A ball nut with a 0.664-32 thread, 6.4 mm long, drives the carriage of a linear actuator through this part, with 578 N in use and up to 2.7 kN when its end face meets a rubber stop. Around the 9.5 mm screw the body leaves a 25.4 mm bore, which opens upward into a throat 22 mm wide at 6.35 mm above the axis and 29 mm wide from 15 mm up. At 18.5 mm above the axis the part must press two raceways, which lie from 8.4 to 12.9 mm either side of the middle over 70.6 mm, up against a keel, with M4 screws at 0 and ±12 mm along and 3 mm dowels at ±20.5; it also carries a 10 × 3 mm switch magnet on each side. The shop needs 1,000 a year.

The throat dictates the section: a 24 mm barrel round the screw, a 16 mm waist, and a flange that spreads to 25.8 mm above it. That shape is constant along the screw, so it is extruded in 6061-T6, sawn to 71 mm and milled.

The barrel clears the body's bore by 0.7 mm, and its 11.5 mm hole clears the screw by 1 mm. The flange is about 2 mm thick at its edges and reaches the raceways' outer faces, so its milled top supports their full width.

The nut's thread is cut 8 mm deep in one end, for a 6.4 mm stub, so the nut's shoulder seats. An M3 set screw from the side locks it.

M4 threads run 10 mm deep into the waist. The dowels slip into their holes, so the bracket can come off. Magnet pockets stop 7.8 mm from the axis, which leaves 2 mm of wall to the hole and sinks the magnets inside the barrel.

The part in OpenSCAD (millimetres):

```openscad
// Nut bracket.

$fn = 96;
eps = 0.01;

SIDES = [1, -1];
EDGE_BREAK = 0.3;
M3 = [3, 0.5, 2.5];
M4 = [4, 0.7, 3.3];
NUT_THREAD = [16.87, 0.794, 16.1];  // 0.664-32, the ball nut's mounting thread
DOWEL_D = 3;
DOWEL_DEPTH = 6.5;
DOWEL_SLIP = 3.02;
// centre of the loaded row
TRACK_Y = 13.7;
TRACK_Z = 22;
RACE_GAP = 0.8;
RACE_H = 7;
TURN_R = 4.9;
BALL_PITCH = TURN_R;
ROW_BALLS = 16;
ROW_L = (ROW_BALLS - 1) * BALL_PITCH;
PLATE_T = 1.25;
KEEL_L = ROW_L - 2 * PLATE_T;
KEEL_Y = TRACK_Y - RACE_GAP;
BRACKET_TOP = TRACK_Z - RACE_H / 2;
KEEL_SCREW_XS = [-12, 0, 12];
KEEL_DOWEL_X = 20.5;
// depths of the nut's thread and its bore
NUT_SEAT = 8;
NUT_BORE = 10;
BRACKET_D = 24;
BRACKET_BORE = 11.5;
BRACKET_WAIST = 16;
BRACKET_FLANGE = 2.5;
BRACKET_FILLET = 1;
BRACKET_THREAD = 10;
LOCK_SCREW_X = KEEL_L / 2 - 3.5;
MAGNET_D = 10;
MAGNET_PLAY = 0.2;
MAGNET_FLOOR = 7.8;

// A hole down from z = 0, open at the top.
module hole(d, depth) {
    translate([0, 0, -depth]) cylinder(d = d, h = depth + eps);
}

module dowel_hole(d) {
    sink = DOWEL_D / 2 + EDGE_BREAK;
    hole(d, DOWEL_DEPTH);
    translate([0, 0, -sink]) cylinder(r1 = 0, r2 = sink + eps, h = sink + eps);
}

// The waist and flange, with the flange's lower corners rounded and its top corners sharp.
module keel_section() {
    waist = BRACKET_WAIST / 2;
    under = BRACKET_TOP - BRACKET_FLANGE;
    stock = 2 * BRACKET_FILLET;
    half = [
        [waist, 0],
        [waist, under - (KEEL_Y - waist)],
        [KEEL_Y, under],
        [KEEL_Y, BRACKET_TOP + stock]
    ];
    intersection() {
        offset(r = BRACKET_FILLET) offset(delta = -BRACKET_FILLET)
            polygon(concat(half, [for (i = [3:-1:0]) [-half[i][0], half[i][1]]]));
        translate([-KEEL_Y - 1, 0]) square([2 * KEEL_Y + 2, BRACKET_TOP]);
    }
}

// The extrusion: a barrel for the nut, a waist for the body's throat, and a flange under the raceways.
module bracket_section() {
    difference() {
        offset(r = -BRACKET_FILLET) offset(delta = BRACKET_FILLET) union() {
            circle(d = BRACKET_D);
            keel_section();
        }
        circle(d = BRACKET_BORE);
    }
}

module bracket() {
    difference() {
        translate([-KEEL_L / 2, 0, 0]) rotate([90, 0, 90])
            linear_extrude(height = KEEL_L) bracket_section();

        translate([KEEL_L / 2, 0, 0]) rotate([0, 90, 0]) {
            hole(NUT_THREAD[0], NUT_SEAT);
            hole(NUT_THREAD[2], NUT_BORE);
        }

        for (x = KEEL_SCREW_XS) translate([x, 0, BRACKET_TOP]) {
            hole(M4[0], BRACKET_THREAD);
            hole(M4[2], BRACKET_TOP);
        }

        for (s = SIDES) translate([s * KEEL_DOWEL_X, 0, BRACKET_TOP])
            dowel_hole(DOWEL_SLIP);

        for (s = SIDES) translate([0, s * MAGNET_FLOOR, 0]) rotate([-90 * s, 0, 0])
            cylinder(d = MAGNET_D + MAGNET_PLAY, h = BRACKET_D);

        translate([LOCK_SCREW_X, -BRACKET_D / 2, 0]) rotate([90, 0, 0])
            hole(M3[0], BRACKET_D / 2);
    }
}

bracket();
```
